This block lifts a robot's tool shaft at up to 1 m/s and 475 N. Datum: the shaft's axis and the rail block's mid-height.

The rail block's face is 84 mm behind the axis, 32 mm wide, with M3 threads on 25 × 25; the rail's channel begins 3 mm behind that face. The ball nut's axis is 51 mm behind: body Ø28, four M5 on Ø38 at 45°. Its flange (Ø48 × 10, with flats 40 mm apart fore and aft) and the shaft's bearing housing (42 mm square, spigot Ø37 × 2, M3 on 32 × 32) both sit 9 mm above datum.

Urethane bumpers, Ø12, 27 mm behind the axis and 22 mm to each side, must meet the carriage 21 mm above and below datum (2.7 kN a pair). At the lower ones a Ø35 sleeve round the shaft ends 9 mm below datum; an overrun goes 7.5 mm further. Keep within 22 mm ahead and 36 mm to each side. 300 a year.

Nut and shaft are 51 mm apart, so 475 N at the shaft tries to pitch the carriage with 24 N m. An 18 mm thick plate, 56 mm wide, joins them to a back plate 42 mm tall, which spreads that over the rail block's screws.

Both bores are milled from 6061 in one set-up, which keeps them parallel. The shaft's is Ø37: it centres the housing's spigot, and in an overrun the Ø35 sleeve enters it with 1 mm all round. The nut's is Ø28.3, loose on purpose, so the nut can settle in line with the rail before its screws are tightened.

Two lips, 2 mm high, straddle the rail block and stay 1 mm off the channel. One is pushed against the block and squares the carriage; the other stands 0.3 mm clear. Two anvils, 10 mm thick and 42 mm tall, meet the bumpers about midway between nut and shaft, since a crash loads both.

The model, in CadQuery:

```python
"""Carriage. The axis of the tool shaft, or quill, is its z; the back plate goes on the rail's block, and an anvil on each side meets the bumpers."""

import math
import cadquery as cq

OUTER_LINK = 275
LEAD_IN = 0.5
SET_PLAY = 0.3                               # round the ball nut, which is set to run with the rail before its screws are tightened
PITCH = {3: 0.5, 4: 0.7, 5: 0.8, 6: 1, 8: 1.25, 10: 1.5, 12: 1.5}   # M12 is a fine thread
TAP_DRILL = {3: 2.5, 4: 3.3, 5: 4.2, 6: 5, 8: 6.8, 10: 8.5, 12: 10.5}
THREAD_DEPTH = {3: 8, 4: 9, 5: 12, 8: 15, 10: 23}   # of blind holes, unless one is named
CLEAR = {3: 3.4, 4: 4.5, 5: 5.5, 6: 6.6, 8: 9, 10: 11}
POINT = math.tan(math.radians(20)) / 2


def circle_of(count, pcd, start=0, x=0):
    turns = [math.radians(start + 360 * k / count) for k in range(count)]
    return [(x + pcd / 2 * math.cos(t), pcd / 2 * math.sin(t)) for t in turns]


def grid(xs, ys):
    return [(x, y) for x in xs for y in ys]


def corners(half_x, half_y, x=0, y=0):
    return grid((x - half_x, x + half_x), (y - half_y, y + half_y))


QUILL_RETAINER_HOLES = 16
SPLINE_TAIL_D = 35
SCREW_X = 224
NUT_D = 28
NUT_PCD = 38
BUMPER_X, BUMPER_Y, ANVIL_W = 248, 22, 10
BUMPER_D = 12
BACK_H = 42
UPRIGHT_X = 165
UPRIGHT_WEB = 11
RAIL_SEAT = 1
BLOCK_W = 32
BLOCK_TOP = 16
BLOCK_HOLES = corners(12.5, 12.5)
RAIL_X = UPRIGHT_X + UPRIGHT_WEB - RAIL_SEAT
CARRIAGE_BACK, CARRIAGE_LIP, BLOCK_PLAY = RAIL_X + BLOCK_TOP - OUTER_LINK, 2, 0.3
BLOCK_SEAT = (-BLOCK_W / 2, BLOCK_W / 2 + BLOCK_PLAY)   # the first lip is pushed against the block's datum side, and squares the carriage; the second only guides it on
CARRIAGE_NOSE, CARRIAGE_HALF, CARRIAGE_T, CARRIAGE_R, BACK_T = 21, 28, 18, 8, 8.5
CARRIAGE_BORE = SPLINE_TAIL_D + 2            # the sleeve round the shaft enters it in an overrun
QUILL_HOUSING_THREAD = 10


def tapped(m, mouth, depth, at):
    """Blind threads down from the mouth, drilled two pitches deeper."""
    drill, end = TAP_DRILL[m], mouth - depth
    drilled = end - 2 * PITCH[m]
    thread = (
        cq.Workplane("XZ")
        .polyline([(0, mouth), (m / 2, mouth), (m / 2, end), (drill / 2, end), (drill / 2, drilled), (0, drilled - POINT * drill)])
        .close()
        .revolve(360, (0, 0), (0, 1))
        .val()
    )
    return cq.Workplane("XY").pushPoints(at).eachpoint(lambda loc: thread.moved(loc))


def block(x0, x1, y0, y1, height):
    """A box between these sides, with its height centred on z = 0."""
    return cq.Workplane("XY", origin=((x0 + x1) / 2, (y0 + y1) / 2, 0)).box(x1 - x0, y1 - y0, height)


NUT_X = SCREW_X - OUTER_LINK
ANVIL_BACK, ANVIL_INSIDE = BUMPER_X - ANVIL_W / 2 - OUTER_LINK, BUMPER_Y - BUMPER_D / 2
NUT_SCREWS, QUILL_SCREWS = circle_of(4, NUT_PCD, 45, NUT_X), corners(QUILL_RETAINER_HOLES, QUILL_RETAINER_HOLES)

top, back = CARRIAGE_T / 2, CARRIAGE_BACK - CARRIAGE_LIP
part = (
    block(back, CARRIAGE_NOSE, -CARRIAGE_HALF, CARRIAGE_HALF, CARRIAGE_T)
    .edges("|Z and >X")
    .fillet(CARRIAGE_R)
    .union(block(back, CARRIAGE_BACK + BACK_T, -CARRIAGE_HALF, CARRIAGE_HALF, BACK_H))
    .cut(block(back, CARRIAGE_BACK, *BLOCK_SEAT, BACK_H))
)
for y0, y1 in ((-CARRIAGE_HALF, -ANVIL_INSIDE), (ANVIL_INSIDE, CARRIAGE_HALF)):
    part = part.union(block(ANVIL_BACK, ANVIL_BACK + ANVIL_W, y0, y1, BACK_H))

part = part.cut(
    cq.Workplane("YZ", origin=(CARRIAGE_BACK, 0, 0)).pushPoints(BLOCK_HOLES).circle(CLEAR[3] / 2).extrude(BACK_T)
)

# bores with a lead-in chamfer at the mouth
for d, x in ((NUT_D + SET_PLAY, NUT_X), (CARRIAGE_BORE, 0)):
    part = (
        part.copyWorkplane(cq.Workplane("XY", origin=(0, 0, top)))
        .pushPoints([(x, 0)])
        .cskHole(d, d + 2 * LEAD_IN, 90)
    )

part = part.cut(tapped(5, top, THREAD_DEPTH[5], NUT_SCREWS))
part = part.cut(tapped(3, top, QUILL_HOUSING_THREAD, QUILL_SCREWS))

result = part
```
